- Turns the feed screw of a table-mounted meat grinder by hand.
- Datum: screw axis; X = 0 at the barrel's rear face, negative toward the user.
- Screw end: a square 15 mm across at X −15, closing 1 in 10 on each flat to X −26.5, corners turned to 17 mm at the wide end and closing alike. It has an M6 hole, 12 mm deep.
- Thumb screw: M6, 14 mm under a 15 mm collar; it pulls the crank on.
- Grip pin: 8 mm shank entering 6 mm, then a 6 mm tail, riveted on the far side. The grip's end is 14 mm across.
- Keep 10 mm clear of the hopper's rim (X −8.3 at radius 53 mm) and of the frame (X 1.5, out to radius 148 mm).
- A steady 60 N should give at least 10 Nm; keep the swing within 220 mm.
- Worst load: 200 N, centred at X −67.
- Dropped now and then; washed by hand.
- Quantity: 50,000 a year.

Ten newton-metres from 60 N needs 167 mm; I take a radius of 184 mm, which gives 11 Nm.

A dropped crank must bend before it breaks, so it is ductile iron. An oval arm draws cleanly from sand. It bows away from the hopper's rim, clearing it by about 14 mm, then swings back toward the frame.

At 200 N the arm's bending stress is about 80 MPa over its inner half. Near the eye, where it is about 7 mm thick, the grip's offset twists it to roughly 75 MPa. The iron yields at about 320 MPa.

The hub is 28 mm across and 16 mm long. Its milled pocket is 13 mm deep, so the 11.5 mm square seats on its flats and never on the floor. Corners of 3 mm radius suit the milling cutter and clear the screw's turned corners.

The 12 mm thick eye is bored 8 mm for the pin's shank, then 6 mm, and countersunk for the rivet.

The part in CadQuery (millimetres):

```python
"""Crank."""

import cadquery as cq

BLEND_R = 3
EDGE_R = 2
SHANK_X = -15
SQUARE, TAPER = 15, 1 / 10  # across the flats where the shank enters the hub, and the slope of each flat
CRANK_R, HUB_D, HUB_L, EYE_D, EYE_X, EYE_EDGE = 184, 28, 16, 17.5, (-31.5, -19.5), 1
SEAM_HALF, SEAM_RISE = 1.5, 0.4
POCKET_L, POCKET_R, FLOOR_R, THUMB_HOLE_D = 13, 3, 1, 6.6
ARM = [(0, -23, 6.5, 13.5), (14, -25, 5.6, 11.5), (28, -28, 5.5, 9.5), (54, -28.5, 5.5, 9), (82, -25.5, 5, 8),
       (110, -21.5, 4.5, 7.5), (142, -20.5, 4, 6.5), (168, -22.5, 3.3, 6), (CRANK_R, -25, 4, 8)]
GRIP_BEAD = [(0, 7), (4.5, 9.8), (6.5, 10.8), (8.5, 9.8), (12, 8.4)]  # from the crank eye: length, radius
SINK_D = 11
PIN_D = 8
PIN_SEAT_L = 6
PIN_TAIL_D = 6
HUB_X = SHANK_X - HUB_L
EYE_L = EYE_X[1] - EYE_X[0]


def at_x(x):
    return cq.Workplane("YZ", origin=(x, 0, 0))


def turned(*outline, corner):
    """A round about X from its outline (x, radius)."""
    start, end = (outline[0][0], 0), (outline[-1][0], 0)
    profile = cq.Sketch().polygon([start, *outline, end, start]).vertices("not <Y").fillet(corner)
    return cq.Workplane("XY").placeSketch(profile).revolve(360, (0, 0, 0), (1, 0, 0))


def rod(d, start, end):
    return at_x(start).circle(d / 2).extrude(end - start)


def smooth(rows):
    """Rounds off the corners between the rows of a loft."""
    for _ in range(2):
        rows = [rows[0], *([a + (b - a) * t for a, b in zip(*pair)] for pair in zip(rows, rows[1:]) for t in (0.25, 0.75)), rows[-1]]
    return [rows[0], *rows[3:-3:2], rows[-1]]


def taper_square(start, end, corner):
    """The square that drives the crank, between two places along the shank."""
    sections = []
    for x in start, end:
        side = SQUARE + 2 * TAPER * (x - SHANK_X)
        section = cq.Sketch().rect(side, side).vertices().fillet(corner)
        sections.append(section.moved(cq.Location(cq.Vector(0, 0, x - start))))
    return at_x(start).placeSketch(*sections).loft()


def arm(rows):
    sections = [cq.Workplane("XZ", origin=(x, y, 0)).ellipse(a, b).val() for y, x, a, b in smooth(rows)]
    return cq.Workplane(obj=cq.Solid.makeLoft(sections))


def crank_outside():
    hub = turned((HUB_X, HUB_D / 2), (SHANK_X, HUB_D / 2), corner=EDGE_R)
    eye = turned((EYE_X[0], GRIP_BEAD[0][1]), (EYE_X[0] + EYE_L / 2, EYE_D / 2), (EYE_X[1], EYE_D / 2), corner=EYE_EDGE)
    hub = hub.rotate((0, 0, 0), (1, 0, 0), 180)
    eye = eye.translate((0, CRANK_R, 0))
    body = arm(ARM)
    # Blend the arm into each boss, where it meets the side facing the other boss
    for boss, y_min, y_max in (hub, 0, HUB_D), (eye, CRANK_R - EYE_D, CRANK_R):
        joint = cq.selectors.BoxSelector((-50, y_min, -50), (0, y_max, 50), boundingbox=True)
        body = body.union(boss).edges(joint).fillet(BLEND_R)
    # Seam along both edges of the arm
    return body.union(arm([(y, x, SEAM_HALF, b + SEAM_RISE) for y, x, a, b in ARM]))


# The thumb screw draws the taper tight; the shank ends short of the pocket's floor
pocket = taper_square(SHANK_X - POCKET_L, SHANK_X, POCKET_R).faces("<X").edges().fillet(FLOOR_R)
result = (
    crank_outside()
    .cut(pocket)
    .cut(rod(THUMB_HOLE_D, HUB_X, SHANK_X))
    .copyWorkplane(at_x(EYE_X[1]))
    .pushPoints([(CRANK_R, 0)])
    .cskHole(PIN_TAIL_D, SINK_D, 90, EYE_L)
    .cut(rod(PIN_D, 0, PIN_SEAT_L).translate((EYE_X[0], CRANK_R, 0)))
)
```
